Grippers bolt to this last piece of a robot arm, which also houses a small circuit board. Datum: the joint face toward the arm.

1. Tool face 33.2 mm from the datum, to ISO 9409-1-50-4-M6: 63 mm spigot, 31.5 mm recess, four M6 on a 50 mm circle, 6 mm pin hole on the same circle.
2. The arm's end is an 80 mm spigot, 9 mm long, with eight radial M3 threads 4.5 mm from the datum, the first at 22.5°. A 4 mm dowel stands out of it at 0°, 3.5 mm from the datum.
3. A rubber band 8.5 mm wide covers those screws; the arm is 90 mm across.
4. Board: 65 mm across, 1.6 mm thick, three M2.5 screws on a 58 mm circle.
5. An M8 socket points sideways, on the same side as the pin hole.
6. Load: 10 kg, and 90 N m about the axis.
7. Splash-proof; 60 a year.

Nearly everything here is round about one axis, so I turn it from 6061 bar and drill the rest on a mill. The alloy is light at the arm's far end, where each gram counts most.

The arm side is a socket over the 80 mm spigot, with 4 mm of wall for eight countersunk M3. At 90 N m each takes 90 / (0.04 × 8) = 280 N. A slot for the dowel lets it go on one way only. The outside is 88 mm there, so that the band fits.

Behind the socket a 68 mm chamber holds the board on a ledge 19 mm down. Between chamber and tool recess 7.2 mm of metal remains. The M6 threads are 8 mm deep and stay blind, which keeps splashes out. Two M4 threads also lie in the shoulder beside the spigot.

The model, in OpenSCAD:

```openscad
// Tool flange.

$fn = 96;
eps = 0.01;

pitch = [[2.5, 0.45], [3, 0.5], [4, 0.7], [5, 0.8], [6, 1]];
clear_m3 = 3.4;
sunk_head = 2.24;  // ISO 10642: head in diameters
sunk_below = 0.2;  // how far it lies under the face

// The coupling
narrow_d = 88;
narrow_bore = 80;
narrow_depth = 9;
narrow_n = 8;
narrow_m = 3;
narrow_inset = 4.5;
narrow_band = 8.5;
clock_slot = [4.05, 6];  // a dowel lets each coupling go together one way only

small_d = 90;
small_out = 59;

tool_h = 92.2 - small_out;
tool_spigot = 63;
tool_spigot_h = 6.2;
tool_recess = 31.5;
tool_recess_h = 6;
tool_pcd = 50;
tool_m = 6;
tool_thread = 8;
tool_pin = 6;
tool_pin_h = 6;
tool_room = 68;
tool_room_h = 20;
tool_socket_z = 15.6;
tool_socket_d = 8;
tool_socket_depth = 12;
tool_small_m = 4;
tool_small_thread = 5;
tool_small_r = 38;
tool_small_angle = 14;
tool_blend = 2;

board_z = 19;
board_ledge = 52;
board_pcd = 58;
board_start = 60;
board_m = 2.5;
wall_thread = 5;

// Places on a bolt circle.
module ring(d, n, z = 0, start = 0) {
    for (k = [0 : n - 1])
        rotate([0, 0, start + k * 360 / n]) translate([d / 2, 0, z]) children();
}

// Places of a coupling's screws on the diameter d, looking outward; its joint face is z = 0.
module radial(d, n, inset) {
    ring(d, n, -inset, 180 / n) rotate([0, 90, 0]) children();
}

module drill(d, depth) {
    translate([0, 0, -depth]) cylinder(d = d, h = depth + eps);
}

// Blind threads; the drill goes two pitches further.
module tap(m, depth) {
    p = lookup(m, pitch);
    drill(m, depth);
    drill(m - p, depth + 2 * p);
}

module countersink(m, clearance, depth) {
    head = sunk_head * m / 2 + sunk_below;
    r = clearance / 2;
    rotate_extrude()
        polygon([[0, -depth], [r, -depth], [r, r - head], [head + 0.5, 0.5], [0, 0.5]]);
}

// Through the wall of a coupling's socket; the band covers it.
module clocking_slot() {
    translate([narrow_bore / 2 - 1, -clock_slot[0] / 2, -clock_slot[1]])
        cube([(narrow_d - narrow_bore) / 2 + 2, clock_slot[0], clock_slot[1] + eps]);
}

// Joint face at z = 0, tool face at -h.
module tool_flange_section() {
    shoulder = tool_spigot_h - tool_h;
    polygon([
        [0, tool_recess_h - tool_h],
        [tool_recess / 2, tool_recess_h - tool_h],
        [tool_recess / 2, -tool_h + 0.5],
        [tool_recess / 2 + 0.5, -tool_h],
        [tool_spigot / 2 - 0.5, -tool_h],
        [tool_spigot / 2, -tool_h + 0.5],
        [tool_spigot / 2, shoulder],
        for (k = [0 : 16])
            [small_d / 2 - tool_blend + tool_blend * sin(k * 90 / 16),
             shoulder + tool_blend - tool_blend * cos(k * 90 / 16)],
        [small_d / 2, -narrow_band - 0.2],
        [narrow_d / 2, -narrow_band - 0.2],
        // the coupling's socket
        [narrow_d / 2, -0.3],
        [narrow_d / 2 - 0.3, 0],
        [narrow_bore / 2 + 0.5, 0],
        [narrow_bore / 2, -0.5],
        [narrow_bore / 2, -narrow_depth - 1],
        [tool_room / 2, -narrow_depth - 1],
        [tool_room / 2, -board_z],
        [board_ledge / 2, -board_z],
        [board_ledge / 2, -tool_room_h],
        [0, -tool_room_h]
    ]);
}

module tool_flange() {
    difference() {
        rotate_extrude($fn = 240) tool_flange_section();

        ring(tool_pcd, 4, -tool_h, 45) rotate([180, 0, 0]) tap(tool_m, tool_thread);
        translate([tool_pcd / 2, 0, -tool_h]) rotate([180, 0, 0]) drill(tool_pin, tool_pin_h);
        for (s = [-1, 1])
            rotate([0, 0, s * tool_small_angle])
                translate([tool_small_r, 0, tool_spigot_h - tool_h])
                    rotate([180, 0, 0]) tap(tool_small_m, tool_small_thread);
        ring(board_pcd, 3, -board_z, board_start) tap(board_m, wall_thread);
        radial(narrow_d, narrow_n, narrow_inset) countersink(narrow_m, clear_m3, 5);
        clocking_slot();
        translate([small_d / 2, 0, -tool_socket_z])
            rotate([0, 90, 0]) drill(tool_socket_d, tool_socket_depth);
    }
}

tool_flange();
```
